- Front frame wall of a benchtop optical comparator; carries the stage's column. Datum: outer face; y from the centreline, z from 16 over the bench.
- Column outside: 200 wide, z 14–316; M8 at y ±80, z 70/160/265; 8 mm dowels at y −64, z 70/265. Scale beside it: M4 at y 115, z 21/259.
- Load: 706 N, 225 mm out from the column's back.
- Welded inside: floor, top z 48; webs, y ±125; side bars.
- Screwed inside: wiring duct, M4 at y ±100, z 125.
- Passing through: 90 mm square housing, z 230; 26×9 belt, z 45.5; 60×30 tubes, y ±252, z 10–40; cable glands at y/z 182/62 (M16), 152/62 and 235/115 (M12); leads at −22/104.5 and −22/145.5.
- Hood: Ø460, axis z 566; its foot takes M6 at y ±30/±75, z 303.
- Two 130×190 panels, y ±218, z 287; M3 studs ±50/±89.5.
- Skin: 607 wide inside, shoulders z 400, sloping 26°.
- Weldments stray 3 mm. 200 a year.

One wall must hold the column square and let housing, belt, tubes and wires through. It is 10 mm S235 plate, cut by laser and drilled flat, then welded into the frame. Welding pulls plate out of true, so the column's seat is milled afterwards, 1 mm deep, from outside. The seat is 234 mm wide and takes in the scale, so both stand on one plane.

The load tips the column with 706 × 0.225 = 159 N m. About its foot, each upper M8 then pulls 159 000 × 251/(251² + 146² + 56²)/2 = 230 N.

The upper dowel has a round hole and the lower one an upright slot, so a small error in their spacing does not jam them. Both are 8.02 mm wide, finer than a laser or drill holds, so the hole is reamed and the slot milled while the plate is still flat. Behind the seat 9 mm of plate is left for the hood's M6 threads. The housing's window is 96 mm square, 3 mm clear all round, and the saddle's 233 mm radius leaves the hood as much. Panel windows of 120 × 169 mm stay hidden behind their panels.

The part in CadQuery (millimetres):

```python
"""Front plate."""

from math import radians, tan
import cadquery as cq

SIDES = (-1, 1)


def both(half, middle=0):
    return (middle - half, middle + half)


PITCH = {3: 0.5, 4: 0.7, 5: 0.8, 6: 1, 8: 1.25, 10: 1.5}
CLEAR = {3: 3.4, 4: 4.5, 5: 5.5, 6: 6.6, 8: 9, 10: 11}
SLIP = 0.02
EDGE_BREAK = 0.3  # chamfer or round on the cut edges of panels, plates and castings
HALF_WIDTH, HEM_Z = 305, 10
SKIN, PLATE = 1.5, 10
SHOULDER_Z = 400
SHOULDER_SLOPE = 26
INNER = HALF_WIDTH - SKIN
BASE_Z = (40, 48)
SKIM = 1  # the column's seat, on the outside of the front plate, is milled so deep: the only cut in the welded frame
COLUMN_SEAT, SEAT_RADIUS = ((-104, 130), (-10, 324)), 10  # y and z
WELD_PLAY = 3  # what a weldment may stray
BELT_SLOT = 40
ARM_Y = 252
ARM_SECTION = (60, 30, 3)
LEAD_HOLE_D = 10
DUCT_WALL = 1.2
SCREEN_Z = 566
HOOD_R = 230
AXIS_Z = 230
RELAY_HALF = 45
RELAY_WINDOW = both(RELAY_HALF + 3), both(RELAY_HALF + 3, AXIS_Z), 3  # the housing reaches through the front plate to the column's back
COLUMN_RIBS = (70, 160, 265)
RAIL_Y = 64
LUG_Z = (142, 162)
LIFT_RANGE = (-78, 24)
SWITCH_FACE, SWITCH_TRIP = 9, 2.5  # a switch's sensing spot, from its middle and from its target's edge at the end of travel
BELT_Z = 45.5
PANEL_WINDOW = (120, 169)
PANEL_Y = 218
PANEL_Z = 287

# places on the plate, as y and z
LOOM_GLAND, *SCALE_GLANDS = (182, 62), (152, 62), (235, 115)
LEAD_HOLES = [(-22, z + end + s * (SWITCH_TRIP - SWITCH_FACE - 34)) for z, end, s in zip(LUG_Z, LIFT_RANGE, SIDES)]  # the lift switches' leads go into the cabinet here
FORMER_SCREWS = [(y, SCREEN_Z - 263) for y in (-75, -30, 30, 75)]
COLUMN_SCREWS = [(y, z) for y in both(80) for z in COLUMN_RIBS]
COLUMN_DOWELS = [(-RAIL_Y, z) for z in (COLUMN_RIBS[-1], COLUMN_RIBS[0])]  # the first stands in a hole of the front plate, the second in a slot toward it
COLUMN_SLOT = both(4 + SLIP / 2, -RAIL_Y), both(5, COLUMN_DOWELS[1][1]), 3  # y, z and corners
SCALE_SCREWS = [(115, z) for z in both(119, 140)]
PANEL_STUDS = [(y, z) for s in SIDES for y in both(50, s * PANEL_Y) for z in both(89.5, PANEL_Z)]
DUCT_SCREWS = [(y, 125) for y in both(100)]


def block(ys, zs, radius=0, depth=PLATE):
    """A block from x = 0 to depth, its corners rounded if a radius is given."""
    body = (
        cq.Workplane("YZ")
        .center(sum(ys) / 2, sum(zs) / 2)
        .rect(ys[1] - ys[0], zs[1] - zs[0])
        .extrude(depth)
    )
    return body.edges("|X").fillet(radius) if radius else body


def rods(d, points, span=(0, PLATE)):
    """Rods along X over span, to bore holes with."""
    return (
        cq.Workplane("YZ", origin=(span[0], 0, 0))
        .pushPoints(points)
        .circle(d / 2)
        .extrude(span[1] - span[0])
    )


# The cabinet's section inside its skin, with the saddle for the hood.
eave, run = SHOULDER_Z - 1, 120
ridge = eave + run * tan(radians(SHOULDER_SLOPE))
plate = (
    cq.Workplane("YZ")
    .polyline([(-INNER, HEM_Z), (INNER, HEM_Z), (INNER, eave), (INNER - run, ridge), (run - INNER, ridge), (-INNER, eave)])
    .close()
    .extrude(PLATE)
    .edges("|X").edges("<Y or >Y").edges(">Z")
    .fillet(3)
    .cut(rods(2 * (HOOD_R + WELD_PLAY), [(0, SCREEN_Z)]))
)
for y in both(ARM_Y):
    plate = plate.cut(block(both(ARM_SECTION[0] / 2 + 0.5, y), (0, BASE_Z[0] + 0.5)))
for y in both(PANEL_Y):
    plate = plate.cut(block(both(PANEL_WINDOW[0] / 2, y), both(PANEL_WINDOW[1] / 2, PANEL_Z), 3))
plate = (
    plate
    .cut(block(both(BELT_SLOT / 2), both(10, BELT_Z), 4))
    .cut(block(*RELAY_WINDOW))
    .faces("<X or >X").edges()
    .chamfer(EDGE_BREAK)
)

# The column's seat, with the corners broken where its sides meet the hem's chamfer.
plate = (
    plate
    .cut(block(*COLUMN_SEAT, SEAT_RADIUS, SKIM))
    .edges(cq.selectors.BoxSelector(
        (0.05, COLUMN_SEAT[0][0] - 1, HEM_Z + 0.05),
        (0.25, COLUMN_SEAT[0][1] + 1, HEM_Z + 0.25),
    ))
    .chamfer(EDGE_BREAK)
)

duct_thread_end = PLATE + DUCT_WALL - 7.2
result = (
    plate
    .cut(rods(16, [LOOM_GLAND]))
    .cut(rods(12, SCALE_GLANDS))
    .cut(rods(CLEAR[8], COLUMN_SCREWS))
    .cut(rods(8 + SLIP, COLUMN_DOWELS[:1]))
    .cut(block(*COLUMN_SLOT))
    .cut(rods(LEAD_HOLE_D, LEAD_HOLES))
    .cut(rods(CLEAR[3], PANEL_STUDS))
    .cut(rods(6, FORMER_SCREWS))
    .cut(rods(4, SCALE_SCREWS))
    # threads for the duct, drilled three pitches further
    .cut(rods(4, DUCT_SCREWS, (duct_thread_end, PLATE)))
    .cut(rods(4 - PITCH[4], DUCT_SCREWS, (duct_thread_end - 3 * PITCH[4], duct_thread_end)))
)
```
